Please design a rim for the cable windows in a generator set's base. Cables can enter from the side through a window in the web of each long channel. The web is mild steel, only 6 mm thick, and I want its edge stiffer and broader where cables lie on it.

Take the window's centre, on the web's outer face, as datum. The window is 760 mm long and 200 high, with corners of 40 mm radius, and must stay fully open. The channel opens outward. Its lips stand 68 mm in front of the web and leave a gap from 120 mm below the centre to 140 above, through which the rim has to be fitted. Stiffening plates cross the channel 436 mm to one side and 466 to the other.

The load is small: over one of the windows the web carries about 0.3 kN from a cabinet. The room is dry, at 5 to 40 °C. We build 60 sets a year with two windows each, so 120 rims.

The rim is a flat frame round the window, laser-cut from 8 mm S235 plate, welded to the web's outer face and painted with the base. A cut blank needs no tool of its own, which suits 120 a year.

Its opening repeats the window, 760 x 200 mm with 40 mm corners, so the two edges are flush and no step catches a cable. Together they are 6 + 8 = 14 mm broad where the bare web offers 6. Where rim and web act as one, the edge also resists bending out of the web's plane up to (14 / 6)³ = 12.7 times as well.

The frame is 15 mm wide all round, and its outer corners have 55 mm radius to keep that width. This makes it 790 x 230 mm. It passes between the lips, which are 260 mm apart, and once in place its lower edge is still 5 mm above the lower lip's edge.

The lips stand 68 mm in front and end only 5 mm below and 25 mm above the frame, so a torch can't be angled into its long outer edges, and flush square inner edges would offer no corner for a fillet. The opening therefore has a 4 mm x 45° bevel on the side toward the web. The seam is welded there from within the window, all round, and ground flush; the outer edges need no weld.

A cable that bends over a square edge can chafe through, so the opening's front edge is rounded to 2 mm. The web's back edge needs the same 2 mm before painting, which I ask of the channels' designer. Of the 14 mm, 14 - 2 x 2 = 10 mm then stay flat. The rim's bevel and rounding are milled on the cut blank with standard cutters.

The part in OpenSCAD (millimetres):

```openscad
// Window rim.

$fn = 192;

WINDOW_L = 760;
WINDOW_H = 200;
WINDOW_R = 40;
RIM_W = 15;
RIM_T = 8;
BEVEL = 4;
EDGE_R = 2;
eps = 0.01;

module rounded_rectangle(w, h, r) {
    offset(r) square([w - 2 * r, h - 2 * r], center = true);
}

// Plate in the XZ plane, from y = a to y = b
module pad(a, b, w, h, r) {
    translate([0, b, 0])
        rotate([90, 0, 0])
            linear_extrude(b - a)
                rounded_rectangle(w, h, r);
}

// Thin slice of the opening at y, wider by g on every side
module opening(y, g) {
    pad(y - eps, y + eps, WINDOW_L + 2 * g, WINDOW_H + 2 * g, WINDOW_R + g);
}

difference() {
    pad(-RIM_T, 0, WINDOW_L + 2 * RIM_W, WINDOW_H + 2 * RIM_W, WINDOW_R + RIM_W);
    pad(-RIM_T - eps, eps, WINDOW_L, WINDOW_H, WINDOW_R);
    // Bevel for the seam, on the side toward the web
    hull() {
        opening(-BEVEL, 0);
        opening(0, BEVEL);
    }
    // Rounding of the front edge, over which cables bend
    for (a = [0 : 15 : 75])
        hull() {
            opening(EDGE_R * (1 - cos(a)) - RIM_T, EDGE_R * (1 - sin(a)));
            opening(EDGE_R * (1 - cos(a + 15)) - RIM_T, EDGE_R * (1 - sin(a + 15)));
        }
}
```
